- A sliding machine table needs a ledge beside it for the moving end of a cable chain.
- Datum: the table's underside at its left edge, level with the middle of the chain's end link. "Out" is away from the table, "back" is along its edge.
- Chain: its floor rests level with the table's underside, on two M5 screws 28 mm out, 9 mm either side of the datum. It is 52 mm wide.
- Table: two M5 threads from below, 13 mm in, 30 and 105 mm back.
- Keep clear: 18 mm screw heads 16 mm in, at 61 and 159 mm back; a 12 mm earth terminal 27 mm in, at 142 mm back.
- Load: about 10 N of chain and cables, moved 100 mm by hand.
- Coolant mist. 120 a year.

Everything lies in one plane, so a flat plate screwed under the table is enough. It is laser cut from 5 mm S235, needs no fold and is painted against the coolant mist. The load hardly matters at a 28 mm overhang. The thickness comes from the chain's screws: 5 mm gives an M5 thread six turns, without nuts that would have to be held from below.

The plate measures 90 × 157 mm. It reaches 57 mm out, which carries the chain's full width, and 33 mm in, past the table's threads. One column screw head falls inside this outline, so a 20 mm hole lets the 18 mm head through. The plate ends 135 mm back, 1 mm before the earth terminal and well short of the second head. Corners are rounded to 3 mm.

The part in CadQuery (millimetres):

```python
"""Chain plate, with x and y in the machine's coordinates and z from the plate's top face: the brief's datum is at x = -335, y = 460, z = 0. Out is -x, back is +y."""

import math
import cadquery as cq

CLEAR = {3: 3.4, 4: 4.5, 5: 5.5, 6: 6.6, 8: 9, 12: 13.5}  # ISO 273, medium
HEAD = {3: 5.5, 4: 7, 5: 8.5, 6: 10, 8: 13, 12: 18}  # ISO 4762
COLUMN_X = 270
COLUMN_Y = 570
COLUMN_HOLES = 49
BIG_CHAIN = (50, 35, 52, 4)
SIDE_CHAIN = (*BIG_CHAIN[:3], 5)
SIDE_RUNS = (2, 3)
CHAIN_HOLES = 9
SIDE_BEND = (-363, 335)
CHAIN_PLATE_T, CHAIN_PLATE_X, CHAIN_PLATE_Y, CHAIN_PLATE_HOLE_X, CHAIN_PLATE_HOLE_Y = 5, (-392, -302), (438, 595), -322, (490, 565)


def bend_radius(chain):
    return chain[0] / 2 / math.sin(math.pi / 2 / chain[3])


def chain_end(chain, runs):
    """The middle of the last link of the moving run, on the chain's centre line."""
    return -(runs[1] - 0.5) * chain[0], bend_radius(chain)


SIDE_END_Y = SIDE_BEND[1] - chain_end(SIDE_CHAIN, SIDE_RUNS)[0]


def pair(half, about=0):
    return about - half, about + half


result = (
    cq.Workplane("XY")
    .moveTo(sum(CHAIN_PLATE_X) / 2, sum(CHAIN_PLATE_Y) / 2)
    .rect(CHAIN_PLATE_X[1] - CHAIN_PLATE_X[0], CHAIN_PLATE_Y[1] - CHAIN_PLATE_Y[0])
    .extrude(-CHAIN_PLATE_T)
    .edges("|Z")
    .fillet(3)
    .faces(">Z")
    .workplane(origin=(0, 0, 0))
    .pushPoints([(CHAIN_PLATE_HOLE_X, y) for y in CHAIN_PLATE_HOLE_Y])
    .hole(CLEAR[5])
    .pushPoints([(-COLUMN_X - COLUMN_HOLES, COLUMN_Y - COLUMN_HOLES)])
    .hole(HEAD[12] + 2)
    .pushPoints([(SIDE_BEND[0], y) for y in pair(CHAIN_HOLES, SIDE_END_Y)])
    .hole(5)
)
```
